Each side of a lift-up door has an 80 N gas spring, and this part is the pivot for its lower eye.

The datum is the outer face of a 2 mm steel wall, which has an M5 thread on the pivot's axis. The eye is 6 wide with an 8 mm bore, and its middle plane must run 19 out from the wall. The outer skin's inner face is 31 out, and the screw's head has to fit inside that too. A standard M5 washer, 10 across and 1 thick, is available to keep the eye on.

The eye swings through only 6.6° each time the door opens, but it must stay free however hard the screw is tightened. No one will grease it. We need 600 a year.

Tightening the screw must not pinch the eye, so the bush takes the clamping force itself. It is one turned piece with a 5.2 bore for the M5 screw. A collar 14 across and 16 long sets the eye's distance from the wall. The spigot beyond it is 7.95 across and 6.2 long, so the washer seats on the bush and leaves the 6 mm eye 0.2 of play.

Free-cutting C360 brass turns quickly from bar and runs dry against a steel eye. The bearing pressure is low: 80 / (7.95 x 6) = 1.7 N/mm².

The spring pushes 19 mm out from the wall, a tilting moment of 80 x 19 = 1,520 N·mm. Over the collar's 7 mm radius that needs about 220 N of clamping force, which an M5 screw gives easily. The complete bush stands 22.2 from the wall, leaving 8.8 for washer and screw head.

The model, in build123d:

```python
"""Anchor bush."""

from build123d import *

SHEET = 2
INNER = 320
OUTER = INNER + SHEET
STRUT_X = 341
STRUT_EYE = 6


def outline(*corners):
    """A polygon; a corner's third number is its radius."""
    with BuildSketch() as s:
        Polygon(*[c[:2] for c in corners], align=None)
        for u, v, r in (c for c in corners if len(c) > 2):
            fillet(s.vertices().sort_by_distance((u, v, 0))[0], r)
    return s.sketch


def turned(*points, mode=Mode.ADD):
    """Revolves a profile of (diameter, z) about Z."""
    return revolve(Plane.XZ * outline(*[(d / 2, *rest) for d, *rest in points]), Axis.Z, mode=mode)


collar = STRUT_X - STRUT_EYE / 2 - OUTER
eye = STRUT_EYE

with BuildPart() as p:
    turned((5.2, 0), (14, 0), (14, collar), (7.95, collar), (7.95, collar + eye + 0.2), (5.2, collar + eye + 0.2))

result = p.part
```
